- Fixed bearing surface between a plastic stub and the track wheel that turns on it, under water.
- Datum: the ends of three ribs round the stub's root, on the stub's axis.
- The ribs reach a radius of 24 mm. The stub is 40.1 mm across there and 39.6 mm at its end, 22.8 mm out.
- The acetal wheel's hub runs from 1.6 to 22.7 mm out; its bore narrows from 44.3 to 43.85 mm.
- A retaining flange comes down over the stub's end and must clamp this part, not the stub or the wheel.
- A neighbouring bush has a flange 22 mm across and 1 mm thick, on an axis 36 mm away, in the datum plane.
- Load 110 N across the axis, 25 rpm, no grease; pool water and grit.
- Yearly need: 40,000.

Pressure is low: 110 N / (44 x 21 mm) = 0.12 MPa, at 0.06 m/s. HDPE wetted by the pool is enough, slides well on acetal and takes up no water. A separate sleeve also means that a worn bearing doesn't cost the part that carries the stub.

The sleeve is 23 mm long, 0.2 mm more than the stub, so the retaining flange clamps it and leaves the wheel free. Its wall is about 1.8 mm. Outside it narrows from 44 mm by the same 0.6 degrees as the wheel's bore, which keeps 0.3 mm of running play along the whole length and lets it leave the mould.

At the root a flange 1.4 mm thick seats on the ribs and spaces the wheel 0.2 mm off. It is 49.2 mm across, which clears the neighbouring bush by 0.4 mm. Mould parting and gate lie on this flange, so no seam crosses the running face.

CAD program (CadQuery, mm):

```python
"""Wheel sleeve. Clamped on the stub by the retainer; the wheel runs on it, wetted by the pool."""

import math
import cadquery as cq

DRAFT, FINE_DRAFT = 1, 0.6  # degrees: on housings; on ribs, bores and teeth
STUB_D = 40
SLEEVE_D = 44
STUB_END = 184
BOSS_END = 161
GEAR_IN = 162.4


def lean(height, degrees=DRAFT):
    return abs(height) * math.tan(math.radians(degrees))


def half_section(*points):
    """A sketch through (radius, z) points, to be revolved about z."""
    return cq.Workplane("XZ").polyline(points).close()


def wheel_bore(x):
    """The radius at which a front wheel runs on its sleeve."""
    return SLEEVE_D / 2 - lean(x - GEAR_IN, FINE_DRAFT)


flange, end = GEAR_IN - BOSS_END, STUB_END - BOSS_END
inner = STUB_D / 2
sleeve = half_section(
    (inner + lean(end, FINE_DRAFT) + 0.5, 0),
    (SLEEVE_D / 2 + 2.6, 0),
    (SLEEVE_D / 2 + 2.6, flange),
    (SLEEVE_D / 2, flange),
    (wheel_bore(STUB_END - 0.5), end - 0.5),
    (wheel_bore(STUB_END) - 0.5, end),
    (inner, end),
    (inner + lean(end - 0.5, FINE_DRAFT), 0.5),
).revolve(360, (0, 0, 0), (0, 1, 0))

result = sleeve
```
